Steering cranks on a light rover hang beside the frame rail and swing about upright pivots. A fixed support is needed for each pivot, four a year in all. Measure from the slot that runs along the middle of the rail's outer face.

- Rail: 20 mm high, slot takes sliding M4 nuts; its underside is 10 mm below the slot line.
- Pivot axis: vertical, 6 mm outside the rail's face.
- Crank: its top face runs 24.5 mm below the slot line.
- Pivot screw: comes from below, with a 6 mm shoulder and an M5 thread 9 mm long.
- Load: 45 N across the rail, inward or outward, 27.5 mm below the slot line.
- The pivot must not lean or turn on the rail when the steering jerks.
- Mud and damp grass.

With one screw into the slot, the support could twist round that screw. So besides lying flat on the rail's face, it gets a ledge that reaches 3 mm under the rail and keeps it upright.

It is sawn from 6061-T6 flat bar, 12 mm wide, and one milled step makes the ledge. The block stands 12 mm out from the rail, which puts the pivot in its middle. An M5 thread 11 mm deep takes the 9 mm screw. The lower face stops 0.1 mm above the crank, so the crank swings freely.

A 4.5 mm cross hole on the slot line takes the M4 screw, with 6 mm of block above its centre. An outward pull of 45 N tips the block about its top edge: 45 x 33.5 / 6 = 250 N in the screw, far below its preload.

The part in CadQuery (millimetres):

```python
"""Crank block. Its origin is on the pivot's axis, in the crank's top face, 24.5 below the slot line; z points up and the rail lies toward -y."""

from math import radians, sin
import cadquery as cq

PROFILE = 20
HALF = PROFILE / 2
RAIL_Z = 120
TYRE_R = 75
ARM_LENGTH = 118
DROOP = 10
AXLE_Z = TYRE_R + ARM_LENGTH * sin(radians(DROOP))
UNDER_RAIL = RAIL_Z - HALF - AXLE_Z
CRANK_BLOCK = 12
CRANK_BLOCK_TOP, LEDGE = RAIL_Z - AXLE_Z + CRANK_BLOCK / 2, 3
CLEARANCE = {2: 2.4, 3: 3.4, 4: 4.5, 5: 5.5, 6: 6.6}

side = CRANK_BLOCK / 2
block = cq.Workplane("XY", origin=(0, 0, 0.1)).rect(CRANK_BLOCK, CRANK_BLOCK).extrude(CRANK_BLOCK_TOP - 0.1)
ledge = (
    cq.Workplane("XY", origin=(0, -(side + LEDGE) / 2, 0.1))
    .rect(CRANK_BLOCK, side + LEDGE)
    .extrude(UNDER_RAIL - 0.1)
)  # a ledge under the rail keeps it upright
pivot_bore = cq.Workplane("XY").circle(5 / 2).extrude(11)
rail_bore = (
    cq.Workplane("XZ", origin=(0, 0, RAIL_Z - AXLE_Z))
    .circle(CLEARANCE[4] / 2)
    .extrude(side, both=True)
)

result = block.union(ledge).cut(pivot_bore).cut(rail_bore)
```
